A rover's thigh is a shell in two halves round two servos lying tail to tail. This is the half on the side away from their horns. Datum: lift axis at x = 0, knee axis at x = 71, z = 0 at the seam, +y the underside.

Each case reaches 10.1 beyond its axis, is 24.7 wide, and has ledges at z = 16 with a 16 mm ridge up to 17.5. Round each axis an 8 mm boss needs to pass. M2 threads lie 8.3 and 32.75 from each axis, at y = ±10.25. A flat lead, 1.5 thick, leaves each ridge 14 from its axis, and must go in with its plug already on. A 3.5 mm loom to the foot runs along the outside of this half, and needs a tie at x = 24.

The hip core comes within 17 of the lift axis, and cheeks turn past at z = 19.5. Torque peaks at 4.9 N·m at both ends. The servos get warm; the room is dusty. Eighteen a year.

The pocket, recesses and side openings face several ways, which powder-printed PA12 allows without supports or tools.

Outside, the half is a slot shape with 16.5 end radii, so it turns 0.5 clear of the hip core. It is 19 deep, 0.5 short of the cheeks. The pocket is 91.6 × 25.1, with 0.2 play a side. Eight countersunk M2 screws tie the shell to both servos, so the cases themselves stiffen the thigh, and no head stands out toward the cheeks.

The underside is open from x = 11 to 60, right to the seam. That cools the servos and lets each lead be laid in sideways with its plug on. Two recesses, 17 long, give the leads room to bend over beside the ridges. A 3 mm hole takes a cable tie, and two openings in the back add air.

CAD program (FreeCAD, mm):

```python
"""Thigh idle half. Each servo's lead bends over in a recess and leaves by the vent, into which it is laid from the seam with its plugs on."""

import math
import FreeCAD as App
import Part
from FreeCAD import Vector

M3_CLEAR = 3.4
M2_CLEAR = 2.4
SINKS = {2: (M2_CLEAR, 4.6), 3: (M3_CLEAR, 6.8), 4: (4.3, 9.1)}    # hole and countersink for ISO 10642 screws
PLAY = 0.2                        # a side, round a bought case in a printed pocket
SERVO_NOSE = 10.1
SERVO_W = 24.7
SERVO_H = 35
SERVO_R = 2
LEDGE_Z = 16
RIDGE_W = 16
SERVO_SCREW_Y = 10.25
IDLE_SIDE_HOLES = [(x, y) for x in (8.3, 32.75) for y in (-SERVO_SCREW_Y, SERVO_SCREW_Y)]
BAY_X = 14
BAY_W = 6
THIGH_L = 71
THIGH_R, THIGH_UNDER, THIGH_W = 16.5, 15, 38
THIGH_SLOT, THIGH_PORT, THIGH_PORT_Z = (2.5, 8), 6, 9                      # vents in the thigh's back
THIGH_VENT_W, LEAD_WAY_L, TIE_AT = 13, 17, (24, 9)


def both_ends(spots):
    """A servo's holes at the thigh's two ends."""
    return [(along, y) for x, y in spots for along in (x, THIGH_L - x)]


def block(x0, x1, y0, y1, z0, z1):
    return Part.makeBox(abs(x1 - x0), abs(y1 - y0), abs(z1 - z0),
                        Vector(min(x0, x1), min(y0, y1), min(z0, z1)))


def hole(d, z0, z1, at):
    return [Part.makeCylinder(d / 2, abs(z1 - z0), Vector(x, y, min(z0, z1))) for x, y in at]


def sunk_hole(face, end, at, size=3):
    d, head = SINKS[size]
    sinks = [Part.makeCone(head / 2, d / 2, (head - d) / 2, Vector(x, y, face), Vector(0, 0, end - face))
             for x, y in at]
    return hole(d, face, end, at) + sinks


def port(x, y, width, height):
    return block(x - width / 2, x + width / 2, y - THIGH_R / 2, y + THIGH_R / 2,
                 THIGH_PORT_Z - height / 2, THIGH_PORT_Z + height / 2)


def edges_at(shape, z):
    return [e for e in shape.Edges if abs(e.CenterOfMass.z - z) < 1e-6]


def thigh_half(opening, servo_holes, under):
    """Half a shell round the lift and knee servos, which lie tail to tail; z = 0 is the seam, and under is the sign of the underside's y."""
    top, ridge, vent = THIGH_W / 2, RIDGE_W / 2 + PLAY, BAY_X - BAY_W / 2
    reach = math.sqrt(THIGH_R ** 2 - THIGH_UNDER ** 2)      # from an end's centre to where its arc meets the underside
    back0, back1 = Vector(0, -under * THIGH_R, 0), Vector(THIGH_L, -under * THIGH_R, 0)
    under0, under1 = Vector(-reach, under * THIGH_UNDER, 0), Vector(THIGH_L + reach, under * THIGH_UNDER, 0)
    outline = Part.Wire([
        Part.LineSegment(back0, back1).toShape(),
        Part.Arc(back1, Vector(THIGH_L + THIGH_R, 0, 0), under1).toShape(),
        Part.LineSegment(under1, under0).toShape(),
        Part.Arc(under0, Vector(-THIGH_R, 0, 0), back0).toShape(),
    ])
    half = Part.Face(outline).extrude(Vector(0, 0, top))
    half = half.makeChamfer(0.6, edges_at(half, top))
    half = half.makeChamfer(PLAY, edges_at(half, 0))

    nose, side = SERVO_NOSE + PLAY, SERVO_W / 2 + PLAY
    pocket = block(-nose, THIGH_L + nose, -side, side, 0, LEDGE_Z)
    pocket = pocket.makeFillet(SERVO_R + PLAY, edges_at(pocket, LEDGE_Z / 2))
    half = half.cut(pocket)
    half = half.cut(block(0, THIGH_L, -ridge, ridge, LEDGE_Z, SERVO_H / 2 + PLAY))
    half = half.cut(hole(opening, LEDGE_Z, top, both_ends([(0, 0)])))
    half = half.cut(sunk_hole(top, LEDGE_Z, both_ends(servo_holes), 2))
    half = half.cut(block(vent, THIGH_L - vent, 0, under * THIGH_R, 0, THIGH_VENT_W))      # lays the servos' sides open to the air
    half = half.cut(port(BAY_X, -under * THIGH_R, *THIGH_SLOT))
    return half.removeSplitter()


vent, floor = BAY_X - BAY_W / 2, SERVO_H / 2 + PLAY
half = thigh_half(9, IDLE_SIDE_HOLES, 1)
half = half.cut(block(vent, THIGH_L - vent, 0, THIGH_R, 0, LEDGE_Z))
for start in (vent, THIGH_L - vent - LEAD_WAY_L):
    half = half.cut(block(start, start + LEAD_WAY_L, 0, THIGH_R, LEDGE_Z, floor))
half = half.cut(hole(3, floor, THIGH_W / 2, [TIE_AT]))              # for the loom's tie
half = half.cut(port(THIGH_L - BAY_X, -THIGH_R, THIGH_PORT, THIGH_PORT))

result = half.removeSplitter()
Part.show(result)
```
